This is the foot of a robot's upper frame. It stands on the drive unit's deck and holds four uprights.

Datum: the deck's middle and top face, y rearward. Uprights, 20 mm square, stand at x = ±190, y = ±115, with 5.3 mm cross-holes 22 and 44 mm up. The deck offers M8 threads at (±150, ±120) and 14 mm pins at (±150, -10). Keep clear of screw heads 10 mm across at (±28, -114) and a connector with a 34 mm square flange at (142, 40).

Leave the deck's openings free: 210 x 192 mm in the middle, and 250 x 114 mm centred at y = 175. A plate with 25 kg on it covers the first, on M4 screws at (±113, ±70).

A rib hangs 58 mm up; covers are 282 mm from the middle in front. Someone may push the frame with 50 N, 850 mm up. 50 a year.

The uprights lean on this part when the frame is pushed, so I fold a 3 mm steel sheet into a pan with a flange up each side. The flanges are 56 mm high and 270 mm long, and their outer faces meet the uprights at x = ±180.

Each upright gets two holes for M5 clinch nuts, 22 mm apart. A push along the robot puts 50 x 850/4 = 10.6 N m on each foot, about 480 N a screw. A push from the side bends each flange's root with 21,250/(270 x 3²/6) = 52 MPa.

One locating hole is round, 14.4 mm; the other is a slot 16 mm long across the robot, so the pins' spacing need not be exact. The connector passes a 52 mm hole, and the screw heads pass 14 mm ones. The M4 holes are tapped in the sheet. The floor runs forward in an arc of 235 mm radius. Powder coat protects the steel.

The part in CadQuery (millimetres):

```python
"""Floor tray. Foot of the upper unit; it leaves both of the deck's openings free."""

import cadquery as cq

LENGTH = 570
BATTERY = (150, 180, 170)
TRAY_FLANGE = 101
BATTERY_WAY = (2 * TRAY_FLANGE + 8, BATTERY[1] + 12)  # clamp and battery lift out through the deck and the floor tray
FUSE_WAY, FUSE_WAY_Y = (250, 114), 175  # room for an arm, from the hatch down to fuses and plugs
DECK_POSTS = [(-28, -114), (28, -114), (-186, 184), (186, 184)]
UNIT_BOLTS = [(x, y) for x in (-150, 150) for y in (-120, 120)]  # four M8 on 300 x 240 join the two units
DOWELS = [(-150, -10), (150, -10)]
DOWEL_D = 14
DOWEL_PLAY = 0.4
TRUNK = (142, 40)
PROFILE, UPRIGHT_X, UPRIGHT_Y = 20, 190, 115  # 20 series profile, slot 6
INNER_X = UPRIGHT_X - PROFILE / 2
FLANGE_L = 270
FLOOR_T, FLOOR_R, FLOOR_FLANGE, FLOOR_SCREWS = 3, 235, 56, (22, 44)
LOAD_SCREWS = [(x, y) for x in (-113, 113) for y in (-70, 70)]
CLEAR = {3: 3.4, 4: 4.5, 5: 5.5, 6: 6.6, 8: 9}  # clearance holes
CLINCH_D = {4: 5.4, 5: 6.4, 6: 8.7}


def channel(t, flange, screws, length=FLANGE_L):
    """A pan between the uprights, from z = 0 to t, with a flange up at each side."""
    inside = (
        cq.Workplane(origin=(0, 0, t))
        .box(2 * (INNER_X - t), length, flange, centered=(True, True, False))
        .edges("|Y and <Z")
        .fillet(t)
    )
    holes = (
        cq.Workplane("YZ", origin=(-INNER_X, 0, 0))
        .pushPoints([(y, z) for y in (-UPRIGHT_Y, UPRIGHT_Y) for z in screws])
        .circle(CLINCH_D[5] / 2)
        .extrude(2 * INNER_X)
    )
    return (
        cq.Workplane()
        .box(2 * INNER_X, length, flange, centered=(True, True, False))
        .edges("|Y and <Z")
        .fillet(2 * t)
        .cut(inside)
        .cut(holes)
    )


front = (
    cq.Workplane()
    .circle(FLOOR_R)
    .extrude(FLOOR_T)
    .intersect(
        cq.Workplane(origin=(0, -LENGTH, 0))
        .box(2 * (INNER_X - 3 * FLOOR_T), LENGTH, FLOOR_T, centered=(True, False, False))
    )
)
tray = channel(FLOOR_T, FLOOR_FLANGE, FLOOR_SCREWS).union(front)

for size, y, r in ((BATTERY_WAY, 0, 8), (FUSE_WAY, FUSE_WAY_Y, 12)):
    tray = tray.cut(cq.Workplane(origin=(0, y, 0)).rect(*size).extrude(FLOOR_T).edges("|Z").fillet(r))

for d, points in ((CLEAR[8], UNIT_BOLTS), (4, LOAD_SCREWS), (DOWEL_D + DOWEL_PLAY, DOWELS[:1]), (14, DECK_POSTS[:2]), (52, [TRUNK])):
    tray = tray.cut(cq.Workplane().pushPoints(points).circle(d / 2).extrude(FLOOR_T))

tray = tray.cut(
    cq.Workplane().pushPoints(DOWELS[1:]).slot2D(DOWEL_D + 2, DOWEL_D + DOWEL_PLAY).extrude(FLOOR_T)
)

result = tray
```
